We need the wrist housing of a small robot. It bends ±120° in the forearm's fork and holds the drive that turns the tool. Origin: where the bend axis x meets the tool axis z.

- Fork: faces at x ±28; nothing nearer than 52 mm behind the axis.
- Bend reducer: 55 mm body, output face at x −18.5, 34 mm across, with a 16 mm spigot. Six M3 on a 25 mm circle, at 0° (along y), ±28° and opposite.
- Support bearing: 25 × 37 × 7, from x 19.5 to 26.5. Motor leads leave through its hollow pivot.
- Stop pin: fixed in the fork, 9 mm over its rubber, reaching in to x 18, 29 mm behind the axis.
- Tool drive: slides in along z. Reducer body 46, flange seat at z 46, six M3 on 53 mm, the first at 30° from x. Motor 28 mm square along x and y, with cut corners, tail at z −34.5.

Peak torque: 19 N m bending, 8.3 N m at the tool. Payload 4 kg. 1,500 a year.

The housing is a shell round a motor, with seats on three sides. A356, gravity cast with a sand core, makes the 3.5 mm walls and the inner room in one piece. It gets T6, then milling from those three sides.

It is 54 mm wide, so 1 mm stays free on each side of the fork. The back is round about the bend axis at 41 mm, and so swings past the forearm without coming nearer.

The output wall is 3.5 mm thick. Each of its six screws sees 19/0.0125/6 = 0.25 kN at peak, and their heads sit beside the motor's cut corners. The spigot's bore is cut through the bearing's side in one clamping, which puts both in line.

A 10 mm track, curved at 29 mm radius, lets the stop pin pass for 240° and ends just beyond. At the nose, a 46 mm bore locates the tool drive and is wide enough for the motor to slide through.

CAD program (FreeCAD, mm):

```python
"""Wrist."""

import math
import FreeCAD as App
import Part
from FreeCAD import Vector

J5_LIMITS = (-120, 120)
J5_OVERTRAVEL = 1  # degrees from a limit to its stop's buffer; steel lands one degree further on
WRIST_ROWS = ((0, 27, 41, 41, 4, 3, 4), (20, 27, 36.5, 36.5, 9, 4, 5), (50, 27, 29.5, 29.5, 22, 6, 6))
STOCK = 1.5  # cast on to each machined face
PRINT = 12  # how far a core runs on outside its casting
LEAD_IN = 0.5
TIGHT = 0.01
M3_PITCH = 0.5
M3_CLEARANCE = 3.4
FORK_IN = 28
WRIST_WALL, WRIST_NOSE, J5_OUTPUT = 3.5, 46, -18.5
J5_D = 55
J5_OUT_D = 34
J5_OUT_PCD = 25
J6_FLANGE_PCD = 53
J6_UNIT_D = 46

# The J5 pivot's bearing and the stop beside it; x counts from the middle of the arm
BEARING_D = 37
BEARING_X = 19.5
PIVOT_WIDTH = 7
STOP_D = 10
STOP_BUFFER = 9
STOP_RADIUS = 29
STOP_ANGLE = 270
STOP_TIP_X = 18
TRACK_PLAY = 0.5
TRACK_BACK = 3

# The wall that the J5 reducer's output is bolted to, and the spigot that centres it there
HUB_WEB = 3.5
HUB_SPIGOT = 16
HUB_ANGLES = (-28, 0, 28, 152, 180, 208)  # its screws stand beside the J6 motor

X = App.Rotation(Vector(1, 1, 1), 120)  # u along y, v along z, up along x
Z = App.Rotation()
SEAM = App.Rotation(Vector(0, 0, 1), 80)  # keeps the seams of round tools off the edges of the skin


def polar(r, angle, centre=(0, 0)):
    return centre[0] + r * math.cos(math.radians(angle)), centre[1] + r * math.sin(math.radians(angle))


def ring(pcd, angles):
    """A bolt circle, by its angles."""
    return [polar(pcd / 2, a) for a in angles]


def rod(frame, d, w0, w1, centre=(0, 0)):
    shape = Part.makeCylinder(d / 2, w1 - w0)
    shape.Placement = App.Placement(frame.multVec(Vector(*centre, w0)), frame * SEAM)
    return shape


def cone(frame, d0, d1, w0, w1):
    shape = Part.makeCone(d0 / 2, d1 / 2, w1 - w0)
    shape.Placement = App.Placement(frame.multVec(Vector(0, 0, w0)), frame * SEAM)
    return shape


def lead_in(frame, d, w, way=1):
    """The chamfer at the mouth of a bore, which opens towards way."""
    (w0, d0), (w1, d1) = sorted([(w - way * 1.5 * LEAD_IN, d - LEAD_IN), (w + way * LEAD_IN, d + 4 * LEAD_IN)])
    return cone(frame, d0, d1, w0, w1)


def track(x0, x1, radius, angles, width):
    """An arc with round ends, such as that in which a stop pin runs."""
    (a, b), half = angles, width / 2
    outer, inner = [[polar(radius + way * half, t) for t in (a, (a + b) / 2, b)] for way in (1, -1)]
    start, end = [[polar(half, t + way * turn, polar(radius, t)) for turn in (0, 90, 180)] for t, way in ((a, -1), (b, 1))]
    edges = [Part.Arc(*[Vector(x0, *p) for p in arc]).toShape() for arc in (outer, end, inner, start)]
    return Part.Face(Part.Wire(edges)).extrude(Vector(x1 - x0, 0, 0))


def bezier(*poles):
    curve = Part.BezierCurve()
    curve.setPoles(list(poles))
    return curve.toShape()


def half_section(z, wide, deep, corner, side_crown, face_crown, way):
    """Five tangent bows from one side, over the back (way 1) or the front, to the other."""
    s, f = math.radians(side_crown), math.radians(face_crown)
    cx = (wide - corner - math.tan(s / 2) * (deep - corner)) / (1 - math.tan(s / 2) * math.tan(f / 2))
    cy = deep - corner - math.tan(f / 2) * cx
    right = [(wide, 0, 0)] + [(*polar(corner, a, (cx, cy)), a) for a in (side_crown, 90 - face_crown)]
    left = [(-x, y, 180 - a) for x, y, a in right[::-1]]
    marks = [(Vector(way * x, way * y, z), Vector(*polar(way, a + 90), 0), a) for x, y, a in right + left]
    edges = []
    for (p, out, a), (q, on, b) in zip(marks, marks[1:]):
        h = (q - p).Length / 3 / math.cos(math.radians(b - a) / 4) ** 2
        edges.append(bezier(p, p + out * h, q - on * h, q))
    return edges


def slope(k, i):
    rates = [(b[i] - a[i]) / (b[0] - a[0]) for a, b in zip(WRIST_ROWS, WRIST_ROWS[1:])]
    before, after = [0, *rates, rates[-1]][k:k + 2]
    return 2 * before * after / (before + after) if before * after > 0 else 0


def row(z):
    k = min(sum(r[0] <= z for r in WRIST_ROWS), len(WRIST_ROWS) - 1) - 1
    a, b = WRIST_ROWS[k:k + 2]
    h = b[0] - a[0]
    t = (z - a[0]) / h
    return [(1 - t) ** 2 * ((1 + 2 * t) * a[i] + t * h * slope(k, i))
            + t * t * ((3 - 2 * t) * b[i] + (t - 1) * h * slope(k + 1, i)) for i in range(1, 7)]


def body(wall=0):
    """A link's outside: a loft through its rows, closed where it has a joint by turning the last section about that joint."""
    z0, z1, halves = WRIST_ROWS[0][0], WRIST_ROWS[-1][0], []
    count = max(round((z1 - z0) / 16), 6)
    for k in range(count + 1):
        z = z0 + (z1 - z0) * k / count
        wide, front, back, corner, side_crown, face_crown = row(z)
        halves.append([half_section(z, wide - wall, deep - wall, max(corner - wall, 2), side_crown, face_crown, way)
                       for deep, way in ((back, 1), (front, -1))])
    sections = [Part.Wire(back + front) for back, front in halves]
    faces = list(Part.makeLoft(sections, False, False, False, 8).Faces)
    faces += [e.revolve(Vector(0, 0, z0), Vector(-1, 0, 0), 180) for e in halves[0][0]]
    faces.append(Part.Face(sections[-1]))
    skin = Part.Compound(faces)
    skin.sewShape(1e-4)
    return Part.makeSolid(skin.Shells[0])


# The pin's buffer meets the track's round ends just past the joint's limits
more = J5_OVERTRAVEL - math.degrees((STOP_D - STOP_BUFFER) / 2 / STOP_RADIUS)
track_floor = STOP_TIP_X - TRACK_PLAY
track_angles = (STOP_ANGLE - J5_LIMITS[1] - more, STOP_ANGLE - J5_LIMITS[0] + more)
stop_track = track(track_floor, FORK_IN, STOP_RADIUS, track_angles, STOP_D)

# The metal that is cast round and behind the track
track_boss = track(track_floor - TRACK_BACK, FORK_IN, STOP_RADIUS, (track_angles[0] - 5, track_angles[1] + 5), STOP_D + 8)

# The cored room, between the output's wall and the bearing's
hub_back = J5_OUTPUT + HUB_WEB
room = body(WRIST_WALL).common(Part.makeBox(BEARING_X - 1.5 - hub_back, 100, 81, Vector(hub_back, -50, -50)))
room = room.cut(track_boss)

casting = body().cut([
    room,
    Part.makeBox(68, 74, PRINT, Vector(-34, -37, WRIST_NOSE)),
    rod(Z, J6_UNIT_D - 2 * STOCK, 30.5, WRIST_NOSE + 3),
    rod(X, J5_D + 2, -27 - PRINT, J5_OUTPUT - STOCK),
])

cuts = [
    # bearing seat and shoulder
    rod(X, BEARING_D - TIGHT, BEARING_X, BEARING_X + PIVOT_WIDTH + LEAD_IN + 1),
    lead_in(X, BEARING_D - TIGHT, BEARING_X + PIVOT_WIDTH + LEAD_IN),
    rod(X, BEARING_D - 4, BEARING_X - 4, BEARING_X),
    stop_track,
    # output pilot and face
    rod(X, HUB_SPIGOT, J5_OUTPUT - STOCK - 0.5, hub_back + 1),
    lead_in(X, HUB_SPIGOT, hub_back),
    lead_in(X, HUB_SPIGOT, J5_OUTPUT, -1),
    rod(X, J5_OUT_D + 1, J5_OUTPUT - 2 * STOCK, J5_OUTPUT),
    # reducer bore
    rod(Z, J6_UNIT_D, WRIST_NOSE - 15.3, WRIST_NOSE + 1),
    lead_in(Z, J6_UNIT_D, WRIST_NOSE),
]

# output screws
for p in ring(J5_OUT_PCD, HUB_ANGLES):
    cuts.append(rod(X, M3_CLEARANCE, J5_OUTPUT, hub_back + 2, p))

# reducer screws
for p in ring(J6_FLANGE_PCD, range(30, 390, 60)):
    cuts.append(rod(Z, 3, WRIST_NOSE - 7.5, WRIST_NOSE + 1, p))
    cuts.append(rod(Z, 3 - M3_PITCH, WRIST_NOSE - 7.5 - 2 * M3_PITCH, WRIST_NOSE - 1, p))

result = casting.cut(cuts).removeSplitter()
Part.show(result)
```
